- Core of a French press's filter: it joins the bottom plate to the plunger rod and centres the layers above.
- Datum: the bottom plate's upper face, on the axis.
- Bottom plate: 0.8 mm thick, with a hexagonal hole 5.2 mm across flats. The joint is permanent and must not turn.
- Mesh and top plate: holes of 8.2 mm, stacked up to 1.2 mm.
- Clamping nut: its recess, 8.3 mm across, goes over the stem and ends at 11.7 mm.
- Rod: M5 × 0.8 from above. Its end normally sits at 5.5 mm, and at 4.2 mm at the lowest.
- Below the plate, 22 mm are free.
- Loads: 40 N down, with a factor of 1.5, and hand tightening.
- Hot coffee and wet grounds; food contact.
- 100,000 a year.

Turned from 304 bar in one chucking, the stem is ductile enough to be riveted cold.

The body is 8 mm across, for 0.1 mm of clearance a side in the layers' holes. It is 11 mm high, which stays 0.7 mm short of the nut's recess, so the nut presses on the plates and not on the stem.

The M5 thread is 7 mm deep and takes the rod even at its lowest, 6.8 mm in. The 4.2 mm drill runs to 8.5 mm, to give the tap room, and its point ends 1.2 mm above the shoulder.

Below the shoulder, a 5 mm spigot passes through the plate. Peening makes it fill the hexagon, which locks it against turning, and forms a head 7.4 mm across and 1 mm high. Even if the whole push went through the shoulder, 60 N on about 27 mm² would be 2.2 MPa.

CAD program (CadQuery, mm):

```python
"""Stem. The shoulder stands on the cross plate at z = 0. Peened, the spigot fills the plate's hexagon, so that it can't spin."""

from math import cos, pi, radians, tan
import cadquery as cq

thread_d = 5
tap_drill = 4.2
stem_d, stem_h, stem_tap, stem_drill = 8, 11, 7, 8.5
spigot_d, peen_d, peen_h = 5, 7.4, 1
drill_point, edge_break = 118, 0.3
cross_t = 0.8
rivet_flats = spigot_d + 0.2


def slope(angle):
    return tan(radians(angle))


def make_rivet_hole():
    """The plate's hexagon, as deep as the plate is thick."""
    return (
        cq.Workplane("XY")
        .polygon(6, rivet_flats / cos(pi / 6))
        .extrude(-cross_t)
        .edges("|Z")
        .fillet(cross_t)
    )


peened = True

point = tap_drill / 2 / slope(drill_point / 2)
rivet_hole = make_rivet_hole()
upset = rivet_hole.val().Volume() + pi / 4 * peen_d ** 2 * peen_h
end_z = -cross_t - peen_h if peened else -round(upset / (pi / 4 * spigot_d ** 2), 1)

stem = (
    cq.Workplane("XZ")
    .polyline([
        (0, end_z), (spigot_d / 2, end_z), (spigot_d / 2, 0), (stem_d / 2, 0),
        (stem_d / 2, stem_h - edge_break), (stem_d / 2 - edge_break, stem_h),
        (thread_d / 2, stem_h), (thread_d / 2, stem_h - stem_tap), (tap_drill / 2, stem_h - stem_tap),
        (tap_drill / 2, stem_h - stem_drill), (0, stem_h - stem_drill - point),
    ])
    .close()
    .revolve(360, (0, 0, 0), (0, 1, 0))
)
if peened:
    peen = cq.Workplane("XY", origin=(0, 0, end_z)).circle(peen_d / 2).extrude(peen_h)
    stem = stem.union(rivet_hole).union(peen)

result = stem
```
